Front cover of the box that holds a granule spreader's motor, servo and driver board.
- Datum: middle of the box's lower front edge, heights upward.
- Box: its open front is 80 mm wide and 135 mm high, with upper corners of 3 mm radius.
- Screws: four, 2.9 mm tapping, 33.5 mm either side, at heights of 25 and 101 mm. They enter pads that hold the cover 1.4 mm off the box.
- Seal: a foam frame, 2 mm thick, fills that gap along the edge.
- A roof plate runs forward at height 0; the cover must not rest on it.
- The box warms and cools, so it has to breathe through a stick-on membrane of 14 mm, which must be shielded from a hose and from dust thrown up below.
- Opened for service with a screwdriver.
- Quantity: 150 a year.

Breathing without letting a jet in shapes this cover. The membrane sits on the flat inside, over an 8 mm hole at a height of 30 mm. Outside, a hood stands 8 mm proud and is open only at its lower end, so water from above or in front meets a wall and what gets in runs out again.

The cover is a plate 2.4 mm thick, as wide as the box. Its lower edge stops 0.4 mm above the roof plate, so the screw force goes to the pads, and the foam is squeezed from 2 to 1.4 mm. Round the breather a raised panel of 58 x 48 mm adds 3 mm of thickness. The screws pass clear of it through 3.4 mm holes.

ASA stands sun and fertiliser. The plate prints on its flat inner face, which gives the seal and the membrane a smooth seat, and the hood's 10 mm channel is narrow enough to bridge. The outer edges are rounded by 2 mm.

The model, in OpenSCAD:

```openscad
// Spreader lid. The brief's datum, the middle of the box's lower front edge, lies at (0, -110, 138); z points up and the cover's outside faces -y.

$fn = 96;
eps = 0.01;

CLEAR = 3.4; // M3
BOX_W = 80;
BOX_FRONT = -110;
BOX_FLOOR = 138;
BOX_TOP = 273;
BOX_WALL = 2;
LID_T = 2.4;
LID_EDGE_R = 2;
LID_SCREWS = [for (x = [-33.5, 33.5], z = [163, 239]) [x, z]];
LID_PANEL = [58, 3, 48];
HOOD = [24, 8, 30];
HOOD_Z = 168;
LID_GAP = 1.4;
BREATHER_D = 8;
LID_Y = BOX_FRONT - LID_GAP;

corner_r = BOX_WALL + 1;
lid_bottom = BOX_FLOOR + 0.4;

// Section of the plate from x = 0 to its rounded edge at x = reach.
module edge_profile(reach) {
    steps = $fn / 4;
    polygon(concat(
        [[0, 0], [reach, 0]],
        [for (i = [0 : steps])
            let (a = 90 * i / steps)
            [reach - LID_EDGE_R + LID_EDGE_R * cos(a),
             LID_T - LID_EDGE_R + LID_EDGE_R * sin(a)]],
        [[0, LID_T]]
    ));
}

// The plate lies on z = 0 with its outside up; y is the height on the box.
module plate() {
    intersection() {
        // sides and rounded top corners, running on past the bottom edge
        hull()
            for (x = [-1, 1], y = [BOX_FLOOR - 10, BOX_TOP - corner_r])
                translate([x * (BOX_W / 2 - corner_r), y, 0])
                    rotate_extrude() edge_profile(corner_r);
        // bottom edge, with square corners
        translate([0, BOX_TOP + 1, 0])
            rotate([90, 0, -90])
                linear_extrude(BOX_W + 2, center = true)
                    edge_profile(BOX_TOP + 1 - lid_bottom);
    }
}

// A rounded rectangle that narrows upwards from z = 0, sunk by eps.
module tapered_pad(w, l, h, r, taper) {
    hull()
        for (x = [-1, 1], y = [-1, 1])
            translate([x * (w / 2 - r), y * (l / 2 - r), -eps])
                cylinder(h = h + eps, r1 = r + eps * tan(taper), r2 = r - h * tan(taper));
}

module hood() {
    difference() {
        translate([0, HOOD_Z, LID_T])
            tapered_pad(HOOD[0], HOOD[2], HOOD[1], 3, 5);
        // air channel, open at the bottom
        translate([-5, HOOD_Z - HOOD[2], LID_T + LID_PANEL[1] - eps])
            cube([10, HOOD[2] + BREATHER_D, HOOD[1] - 1.8 - LID_PANEL[1] + eps]);
    }
}

translate([0, LID_Y, 0])
    rotate([90, 0, 0])
        difference() {
            union() {
                plate();
                // raised panel
                translate([0, BOX_FLOOR + 3 + LID_PANEL[2] / 2, LID_T])
                    tapered_pad(LID_PANEL[0], LID_PANEL[2], LID_PANEL[1], 5, 20);
                // hood of the breather
                hood();
            }
            translate([0, HOOD_Z, -eps])
                cylinder(h = LID_T + LID_PANEL[1] + 2 * eps, d = BREATHER_D);
            for (p = LID_SCREWS)
                translate([p[0], p[1], -eps])
                    cylinder(h = LID_T + 1, d = CLEAR);
        }
```
